- Encloses the magnet of a bypass contactor and keeps it seated; 9,000 a year.
- Datum, mm: z forward from the front face of the contactor's deck, x and h from its centre.
- Core: 24 in x by 66 in h, front face at z 53.5. A sponge pad, 20 × 60 × 3, lies on it and needs 1 of squeeze.
- Coil bobbin: 49.4 in x by 45.4 in h, z 16 to 43.5. A moving carrier, 49 wide, works behind it.
- The return springs push the magnet forward with 15 N, and the armature strikes it at each closing.
- Four 3.5 mm screws pass through the deck at x ±20.9, h ±45.5.
- Deck bosses of 7.5 at x ±7, h ±47 stay outside.
- Two coil leads leave toward -h from pins at x 15 and 19, z 9.
- Next contactor at a pitch of 60; tray at z 61.

The core is not screwed down, so this cap has to keep it in place. Its ceiling is 2 mm in front of the core and squeezes the 3 mm pad by 1 mm. The pad takes up tolerances and softens the armature's blow.

Two ribs on the ceiling reach 4 mm down beside the core, 0.35 mm clear on each side. Without them the core could follow the bobbin's play of 0.5 mm each way.

The walls are 2 mm thick. Outside, the cap is 55.2 mm wide and 57.5 mm high, which leaves 4.8 mm to its neighbour and 3.5 mm to the tray.

The screws lie beyond the end walls. Each has its own 3 mm ear, and the deck's bosses stand between the ears. A slot 7 mm wide and 13 mm high lets out the coil's leads.

It is moulded in flame-retardant, glass-filled PBT in a plain two-plate mould, parted at the rim.

CAD program (build123d, mm):

```python
"""Magnet cap."""

import math
from build123d import *

SIDES = (-1, 1)
BAR_T = 5
BAR_D = 150
GAP = 3.3
WIPE = 1.2
STROKE = GAP + WIPE
CONTACT_D = BAR_D + BAR_T
DECK, DECK_D = (56, 108, 3), CONTACT_D + BAR_T
HEAD, HEAD_D = (49, 18, 3), DECK_D + DECK[2]
ARMATURE_D = HEAD_D + HEAD[2]
CORE_L = 66
STACK = 24
LIMB = 10
WINDOW = (13, 28)
ARMATURE_T = 8
POLE_D = ARMATURE_D + ARMATURE_T + STROKE
YOKE_D, CORE_PAD, PAD_SQUEEZE = POLE_D + WINDOW[1] + LIMB, (20, 60, 3), 1
BOBBIN_D = POLE_D + 0.5
LEAD_X = 17
LEAD_D = BOBBIN_D - 7
CASE_SCREW, CASE_WALL, CAP_EAR = (20.9, 45.5), 2, 3
CASE_HOLE = 4
CAP_ROOM = (51.2, CORE_L + 1.6, YOKE_D + CORE_PAD[2] - PAD_SQUEEZE - HEAD_D)


def corners(x, y):
    return [(i * x, j * y) for i in SIDES for j in SIDES]


def drafted(w, l, z0, z1, r=0, draft=0.5, at=(0, 0)):
    """A block of w x l at z0 that narrows toward z1."""
    shrink = abs(z1 - z0) * math.tan(math.radians(draft))
    with BuildPart() as block:
        for z, less in ((z0, 0), (z1, shrink)):
            with BuildSketch(Plane((*at, z))):
                if r:
                    RectangleRounded(w - 2 * less, l - 2 * less, r)
                else:
                    Rectangle(w - 2 * less, l - 2 * less)
        loft(ruled=True)
    return block.part


def cap_room():
    """The room for the magnet, and the slot for the coil's leads."""
    w, l, high = CAP_ROOM
    return drafted(w, l, 0, high, 1.5) + drafted(7, 6, 0, LEAD_D - HEAD_D + 4, at=(LEAD_X, -l / 2))


w, l, high = CAP_ROOM
with BuildPart() as cap:
    add(drafted(w + 2 * CASE_WALL, l + 2 * CASE_WALL, 0, high + CASE_WALL, 3.5))
    for x, h in corners(CASE_SCREW[0], CASE_SCREW[1] - 5):
        add(drafted(12, 20, 0, CAP_EAR, 3, at=(x, h)))
    add(cap_room(), mode=Mode.SUBTRACT)
    for s in SIDES:  # ribs beside the core
        add(drafted(1.5, 40, high, high - 6, at=(s * (STACK / 2 + 1.1), 0)))
    with Locations(*corners(*CASE_SCREW)):
        Hole(CASE_HOLE / 2)

result = cap.part
```
